- The bottom of an electrical cabinet on a machine cart, by which the cabinet is screwed down.
- Datum: the floor's centre.
- Shell: a U of 2 mm sheet with 20 mm lips turned in at the open front, 360 x 277 mm outside, with outer corners of radius 4 mm. It stands on the floor and is stitch-welded to it.
- Tray below: flat, with M6 screws at X ±140, Y ±100, driven from inside.
- A door with a foam seal closes the front, and the seal also touches the floor's front edge.
- Load: about 10 kg of equipment on the back wall, and a hand's pull of 100 N at the top, 370 mm up.
- All cables enter elsewhere; metal dust must stay out.
- Yearly need: 50.

A flat sheet is enough, since the shell brings the walls and the tray supports it from below. It is laser-cut to the shell's outline, 360 x 277 mm with 4 mm corners, so the weld runs along a flush edge.

The pull at the top is the sheet's main load. 100 N × 370 mm over screws 200 mm apart lifts one pair with 185 N, or 93 N a screw. Each screw sits 38.5 mm from the edge. In 3 mm sheet, over a strip of 77 mm, that bends with 93 × 38.5/(77 × 3²/6) = 31 MPa. The thicker edge also gives the door's foam more to bear on than the shell's 2 mm would.

There are only four 6.6 mm holes, all filled by screws, so no dust comes in through the sheet. Between the stitch welds, though, the seam under the shell is open to fine dust: it must be closed with a bead of sealant along the shell's whole inside, after coating and before the equipment goes in. S235 welds easily to the shell, and both are coated together.

The model, in build123d:

```python
"""Cabinet floor, drawn at the cart's X and Y: its centre lies at X 15, Y -96.5. Z runs up from its own underside."""

from build123d import *

CLEARANCE = {2.5: 2.9, 3: 3.4, 4: 4.5, 5: 5.5, 6: 6.6, 8: 9, 10: 11, 12: 13.5}
CABINET_X = 15
CABINET_W = 360
CABINET_Y = (-235, 42)
CABINET_T = 2
CABINET_END = 3
CABINET_FEET = (140, 100)


def rounded(w, h, r, plane=Plane.XY, at=(0, 0)):
    with BuildSketch(plane) as sketch:
        with Locations(at):
            RectangleRounded(w, h, r)
    return sketch.sketch


def drill(places, d, depth):
    with Locations(*places):
        Cylinder(d / 2, depth, align=(Align.CENTER, Align.CENTER, Align.MAX), mode=Mode.SUBTRACT)


def clear(places, d, depth):
    drill(places, CLEARANCE[d], depth)


def from_above(z, places):
    return [Pos(x, y, z) for x, y in places]


def corners(x, y, at=(0, 0)):
    return [(at[0] + sx * x, at[1] + sy * y) for sx in (-1, 1) for sy in (-1, 1)]


CABINET_FIXINGS = corners(*CABINET_FEET, (CABINET_X, sum(CABINET_Y) / 2))


def cabinet_end():
    extrude(rounded(CABINET_W, CABINET_Y[1] - CABINET_Y[0], 2 * CABINET_T, at=(CABINET_X, sum(CABINET_Y) / 2)), CABINET_END)


with BuildPart() as part:
    cabinet_end()
    clear(from_above(CABINET_END, CABINET_FIXINGS), 6, CABINET_END)

result = part.part
```
